Trays of 25 g ride on a belt between guide bars. Five of these parts hang the two bars on the door side from a frame tube above them.

Heights are from the floor, distances from the tube's vertical face:
- Fixing to the tube: one M6 screw at 800 mm. The tube spans 775 to 825 mm.
- Guide bars: their backs lie 76 mm out. Each takes an M5 screw, at 607 and at 742 mm.
- Two light sensors with M12 x 1 bodies look across the belt at 628 mm, each on its own hanger. Any of the five may have to carry one.
- The conveyor's side plate stands directly below, 73 to 76 mm out, with its top edge at 590 mm.
- A jammed tray pushes sideways with 5 N at the lower bar, which may move 2 mm.
- Rinsed every shift. 125 a year.

The bars hang lower than the tube and 76 mm in front of it, so the part is a strip with two bends: a tab up the tube's face, a shelf outward at 768 mm, and a leg down to 595 mm. That leaves 5 mm over the conveyor's side plate.

It is laser-cut from 3 mm 304, 40 mm wide, and folded. With 5 N at the lower bar, leg, shelf and tab together give about 1.2 mm (I = 40 × 3³/12 = 90 mm⁴). At 2 mm thick it would be more than three times that, too much.

The tab has a 6.6 mm hole, the leg two of 5.5 mm for the bars. Between these is the M12 x 1 thread for a sensor, tapped in a jig. Three turns locate the sensor, and a nut locks it. All five get the thread, so there is one part to stock and the sensors can move.

The model, in CadQuery:

```python
"""Guide hanger. y from the frame tube's vertical face, z up from the floor."""

import cadquery as cq

TUBE = 50
SILL_Z = 800
LANE_Y = 300
SIDE_GAP = 348
SIDE_T = 3
GUIDE_Z = 607
UPPER_GUIDE_Z = 742
HANGER_W = 40
HANGER_Z = 768
EYE_Z = 628
CLEAR = {2.5: 2.9, 3: 3.4, 4: 4.5, 5: 5.5, 6: 6.6, 8: 9, 10: 11}

GUIDE_OUT = SIDE_GAP / 2


def bend_edges(*points):
    """The edges across the sheet at two (y, z) corners."""
    first, second = (cq.selectors.NearestToPointSelector((0, y, z)) for y, z in points)
    return first + second


t, out = SIDE_T, LANE_Y - GUIDE_OUT - TUBE
top, bottom = HANGER_Z + t / 2, HANGER_Z - t / 2

# The folded sheet
part = (
    cq.Workplane("YZ")
    .polyline([
        (0, SILL_Z + 15),
        (0, bottom),
        (out - t, bottom),
        (out - t, GUIDE_Z - 12),
        (out, GUIDE_Z - 12),
        (out, top),
        (t, top),
        (t, SILL_Z + 15),
    ])
    .close()
    .extrude(HANGER_W / 2, both=True)
    .edges(bend_edges((t, top), (out - t, bottom)))
    .fillet(t)
    .edges(bend_edges((0, bottom), (out, top)))
    .fillet(2 * t)
)

# Holes to the frame tube
part = (
    part.copyWorkplane(cq.Workplane("XZ"))
    .pushPoints([(0, SILL_Z)])
    .hole(CLEAR[6], t)
)

# Holes for the guides, and the eye
outer = cq.Workplane("XZ", origin=(0, out - t, 0))
part = (
    part.copyWorkplane(outer)
    .pushPoints([(0, z) for z in (GUIDE_Z, UPPER_GUIDE_Z)])
    .hole(CLEAR[5], t)
)
part = part.copyWorkplane(outer).pushPoints([(0, EYE_Z)]).hole(12, t)

result = part
```
